Two facing rows of soft fingers hang under this part, and a hub on top carries it. An operator resets the distance between the rows by hand. 1,500 are needed a year.

- Datum: centre of the top face; y runs across the rows.
- Rows: flat-topped, each held by two M4 screws with 8 mm washers into nuts that slide along x. The screws stand 9 mm inward of the row's pad face. The gap between pad faces must be settable from 45 mm or less to at least 105 mm.
- Hub: 43 mm across, with a 19.95 mm pilot 4 mm long. Four M5 screws on a 31.5 mm circle, on the x and y axes, reach 5.5 mm below the face. A 5 mm dowel, 8 mm long and half in each part, lies on that circle at 135 degrees.
- Load: 50 N downward in all; each row is also pushed outward by 17 N, 107 mm below its top.
- Rinsed daily.

A row's screws stand at half the gap less 9 mm, so small gaps bring them close to the hub. A slot at x = 13.5 mm has to stop at a gap of 62 mm for the washer to clear it. I therefore add a second slot at 23.5 mm, which passes the hub and covers 40 to 119 mm. The inner slots stay for wide gaps, because the washer bears on broad land there; the outer ones leave only 1.9 mm to the plate's edge.

The plate is 55 by 126 mm, milled from 6061-T6 flat bar and anodised against the rinsing. At 6 mm thick it holds the full 5.5 mm of M5 thread. The slots leave 38 mm of width, and 17 N at 107 mm bends that with about 8 MPa, while the hanging load acts the other way.

The dowel's hole is reamed 4 mm deep and continues smaller, so the pin stops at half its length. Shallow marks at 5 mm steps help to set both rows equally.

The model, in build123d:

```python
"""Top plate. z = 0 is its underside, so the brief's datum lies at z = 6."""

import math
from build123d import *

GAP_LEAST, GAP_MOST = 40, 119
GROOVE_Y = 9
LEAD_IN = 0.3
REAM_STOCK = 0.2
PLATE_WIDTH, PLATE_LENGTH, PLATE_THICK, PLATE_R = 55, 126, 6, 9
SLOT_X, SLOT_WIDTH = 13.5, 4.2  # x of the screws as set
SLOT_PITCH = 10  # the slots are parallel and paired; the outer ones pass the hub, and give every gap from 40 to 119
GAP_AT_HUB = 62  # the inner ones end here, before the hub
TICKS, TICK_FROM, TICK_PITCH, CENTRE_TICK = 8, 15, 5, 4
TICK_LONG, TICK_WIDE, TICK_DEEP = 3.6, 1, 0.2
HUB_SCREWS, HUB_THREAD, HUB_PCD = 4, 5, 31.5
PILOT_D = 20
DOWEL_D = 5
DOWEL_LENGTH = 8
SLIT_ANGLE = -45
SLOT_THREAD = 4


def tan(degrees):
    return math.tan(math.radians(degrees))


def blind_hole(plane, d, deep, lead=0, point=0):
    """A hole from a plane along its z: flat at the bottom or with a drill's point, with a lead-in."""
    with BuildPart() as part:
        with BuildSketch(Plane(plane.origin, plane.x_dir, -plane.y_dir)):
            mouth = [(d / 2 + lead, 0), (d / 2, lead)] if lead else [(d / 2, 0)]
            Polygon((0, 0), *mouth, (d / 2, deep), (0, deep + (d / 2 / tan(point / 2) if point else 0)), align=None)
        revolve(axis=Axis(plane.origin, plane.z_dir))
    return part.part


def screw_y(gap):
    """How far a row's screws stand from the middle of the plate."""
    return gap / 2 - GROOVE_Y


CORNERS = [(sx, sy) for sx in (-1, 1) for sy in (-1, 1)]
SLOTS = [(x, (screw_y(gap) + screw_y(GAP_MOST)) / 2, (GAP_MOST - gap) / 2 + SLOT_THREAD) for x, gap in ((SLOT_X, GAP_AT_HUB), (SLOT_X + SLOT_PITCH, GAP_LEAST))]
DOWEL_AT = (Rot(0, 0, SLIT_ANGLE) * Pos(-HUB_PCD / 2, 0)).position  # at 135 degrees, opposite the slit in the hub's clamp collar
TICKS_AT = [(sx * (SLOT_X + SLOT_PITCH / 2), sy * y) for sx, sy in CORNERS for y in range(TICK_FROM, TICK_FROM + TICKS * TICK_PITCH, TICK_PITCH)]
CENTRE_TICKS_AT = [(0, side * (PLATE_LENGTH / 2 - CENTRE_TICK)) for side in (-1, 1)]  # a row is four blocks long, and the seam at its middle is set to these

with BuildPart() as part:
    with BuildSketch():
        RectangleRounded(PLATE_WIDTH, PLATE_LENGTH, PLATE_R)
        Circle(PILOT_D / 2, mode=Mode.SUBTRACT)
        for x, y, length in SLOTS:
            with GridLocations(2 * x, 2 * y, 2, 2):
                SlotOverall(length, SLOT_WIDTH, rotation=90, mode=Mode.SUBTRACT)
    extrude(amount=PLATE_THICK)
    chamfer(part.edges().filter_by(Axis.Z, reverse=True), LEAD_IN)
    with BuildSketch():
        with Locations(DOWEL_AT):
            Circle((DOWEL_D - REAM_STOCK) / 2)
        with PolarLocations(HUB_PCD / 2, HUB_SCREWS):
            Circle(HUB_THREAD / 2)
    extrude(amount=PLATE_THICK, mode=Mode.SUBTRACT)
    add(blind_hole(Plane(DOWEL_AT + (0, 0, PLATE_THICK), z_dir=(0, 0, -1)), DOWEL_D, DOWEL_LENGTH / 2, LEAD_IN), mode=Mode.SUBTRACT)
    # Scale for setting the rows
    with BuildSketch(Plane.XY.offset(PLATE_THICK)):
        with Locations(TICKS_AT):
            SlotOverall(TICK_LONG, TICK_WIDE)
        with Locations(CENTRE_TICKS_AT):
            SlotOverall(TICK_LONG, TICK_WIDE, rotation=90)
    extrude(amount=-TICK_DEEP, mode=Mode.SUBTRACT)

result = part.part
```
